Customers change the cell of a pocket drone through a door in its belly, with a fingertip and no tools.

Datum: the door's inner face, z 0, up into the pocket; mm.
- Pocket opening: x −24 to 43.5, y ±11.4; ceiling z 9.6; belly surface z −1.1.
- Cell 42 × 20 × 8, 13.5 g, lies on the door from x −5 to 37, under a foam pad squeezed by 0.8; its connector lies on the door ahead of it. The cell needs air.
- Ribs on the pocket's sides end at z 3.2 and can seat the door.
- Front wall: a slot 8 wide, open from z 0 up.
- Rear wall: two ledges at z 0, under windows from y 7.1 to 10.7 on each side. Between them a finger scoop, 12 wide.
- The door must stay shut in a bump and survive regular opening.
- 60,000 a year.

A loose door with its own spring needs no hinge and no screw, and ABS can be moulded as both. The plate is 0.9 mm thick and sits 0.2 mm inside the belly surface. Two side rails, 3.2 mm high, stiffen it and meet the pocket's ribs.

In front a 7 mm tongue hooks into the slot; the plate's front edge is bevelled so that the door can swing in. Behind, between cell and wall, there are only 6.5 mm, too little for a flat spring arm. I fold the spring upward into a hairpin 8.8 mm high and 0.9 mm thick, which bends along both legs.

Its two barbs reach 0.8 mm past the wall. They are square below, so a load on the door does not cam them out, and have a long ramp above for closing. A tab between them reaches into the scoop for the fingertip. Twenty-four slots of 7 x 1.2 mm air the cell.

CAD program (FreeCAD, mm):

```python
"""Hatch. Its origin lies on its inner face, under the middle of the body."""

import math
import FreeCAD as App
import Part
from FreeCAD import Vector

WALL = 0.9
DRAFT = 0.5
COVE = 0.5
PLAY = 0.2
VENT_WIDE = 1.2
POCKET_FROM = -24
POCKET_TO = 43.5
POCKET_HALF = 11.4
RAIL_THICK, RAIL_HIGH, TONGUE_WIDE = 0.95, 3.2, 7  # the hatch's side rails and its tongue
HATCH_VENTS, HATCH_VENT_PITCH, HATCH_VENT_LONG = 12, 4.4, 7
LATCH_HALF, LATCH_HIGH, LATCH_SPAN, LATCH_THICK, LATCH_R, LATCH_LEAN = 10.4, 8.8, 4.4, 0.9, 1.5, 1
HATCH_MIDDLE = (POCKET_FROM + POCKET_TO - LATCH_SPAN + LATCH_THICK / 2) / 2  # of its plate, without the latch
BARB = 0.8
BARB_FROM = 7.5
BARB_Z = 0.1
BARB_LAND = 0.4
BARB_RAMP = 4.7
SCOOP_HALF = 6
TAB_OUT = 1.2


def prism(points, half):
    """A prism of that outline in x and z, from y = -half to y = half."""
    outline = Part.makePolygon([Vector(x, -half, z) for x, z in points + points[:1]])
    return Part.Face(outline).extrude(Vector(0, 2 * half, 0))


def rib(x0, x1, y0, y1, z0, z1, draft=DRAFT):
    """A rib of that plan at z0, that grows toward z1 by the draft."""
    grow = (z1 - z0) * math.tan(math.radians(draft))
    y0, y1 = min(y0, y1), max(y0, y1)
    # the wedge grows along y, so it is drawn lying down and then stood up
    wedge = Part.makeWedge(x0, z0, -y1, -y1 - grow, x0 - grow, x1, z1, -y0, -y0 + grow, x1 + grow)
    return wedge.rotated(Vector(0, 0, 0), Vector(1, 0, 0), 90)


def hairpin(inset=0.0):
    """The latch's outline, from the hatch's outer face up over its bow, moved inward by inset."""
    end, r = POCKET_TO - PLAY, LATCH_R - inset
    x, z = end - LATCH_LEAN - LATCH_R, LATCH_HIGH - LATCH_R
    y = -(POCKET_HALF + 1)
    points = [(x - r, z), (end - LATCH_SPAN + inset, -WALL), (end - inset, -WALL), (end - inset, BARB_Z), (x + r, z)]
    legs = Part.makePolygon([Vector(px, y, pz) for px, pz in points])
    bow = Part.Arc(Vector(x + r, y, z), Vector(x, y, z + r), Vector(x - r, y, z)).toShape()
    return Part.Face(Part.Wire(legs.Edges + [bow])).extrude(Vector(0, -2 * y, 0))


def vent():
    """One vent's slot through the plate, long in y, centred on the origin."""
    r, s = VENT_WIDE / 2, (HATCH_VENT_LONG - VENT_WIDE) / 2
    a, b = Vector(r, -s, -WALL), Vector(r, s, -WALL)
    c, d = Vector(-r, s, -WALL), Vector(-r, -s, -WALL)
    outline = Part.Wire([
        Part.LineSegment(a, b).toShape(),
        Part.Arc(b, Vector(0, s + r, -WALL), c).toShape(),
        Part.LineSegment(c, d).toShape(),
        Part.Arc(d, Vector(0, -s - r, -WALL), a).toShape(),
    ])
    return Part.Face(outline).extrude(Vector(0, 0, WALL))


x0, end, half = POCKET_FROM + PLAY, POCKET_TO - PLAY, POCKET_HALF - PLAY
x1, tip = end - LATCH_SPAN + LATCH_THICK / 2, POCKET_TO + BARB

# a barb: square below, with a long lead-in above
barbs = prism([(end - 0.6, BARB_Z), (tip, BARB_Z), (tip, BARB_Z + BARB_LAND), (end - LATCH_LEAN, BARB_Z + BARB_LAND + BARB_RAMP)], LATCH_HALF + 1)
barbs = barbs.cut(rib(end - 3, end + 3, -BARB_FROM, BARB_FROM, 0, LATCH_HIGH))
# the release tab
tab = Part.makeBox(TAB_OUT + 0.5, 2 * SCOOP_HALF - 1, WALL, Vector(end - 0.5, 0.5 - SCOOP_HALF, -WALL))
latch = hairpin().multiFuse([barbs, tab]).removeSplitter()
latch = latch.cut(hairpin(LATCH_THICK))
latch = latch.common(rib(x1 - 3, end + 3, -LATCH_HALF, LATCH_HALF, -WALL, LATCH_HIGH + 1, -DRAFT))

# the front end is bevelled, so that it can swing
plate = prism([(x1, -WALL), (x0 + 0.7, -WALL), (x0, -0.3), (x0, 0), (x1, 0)], half)
vents = []
for i in range(HATCH_VENTS):
    for side in (-1, 1):
        x = HATCH_MIDDLE + (i - (HATCH_VENTS - 1) / 2) * HATCH_VENT_PITCH
        vents.append(vent().translated(Vector(x, side * (HATCH_VENT_LONG + 2.5) / 2, 0)))
plate = plate.cut(vents)

rails = [rib(x0 + 1, x1 - 1.5, side * (half - RAIL_THICK), side * half, 0, RAIL_HIGH, -DRAFT) for side in (-1, 1)]
tongue = prism([(x0 + 1.5, 0), (x0, 0), (x0, 0.1), (x0 - 1.5, 0.2), (x0 - 1.5, 0.7), (x0 - 1, 1.1), (x0 + 1.2, 1.1)], TONGUE_WIDE / 2)
hatch = plate.multiFuse(rails + [tongue, latch]).removeSplitter()

# the inner roots of the rails and the root of the latch
roots = [
    e for e in hatch.Edges
    if e.Length > TONGUE_WIDE + 1
    and abs(e.CenterOfMass.z) < 0.01
    and e.CenterOfMass.x < x1
    and abs(e.CenterOfMass.y) < half - RAIL_THICK / 2
]
result = hatch.makeFillet(COVE, roots)
Part.show(result)
```
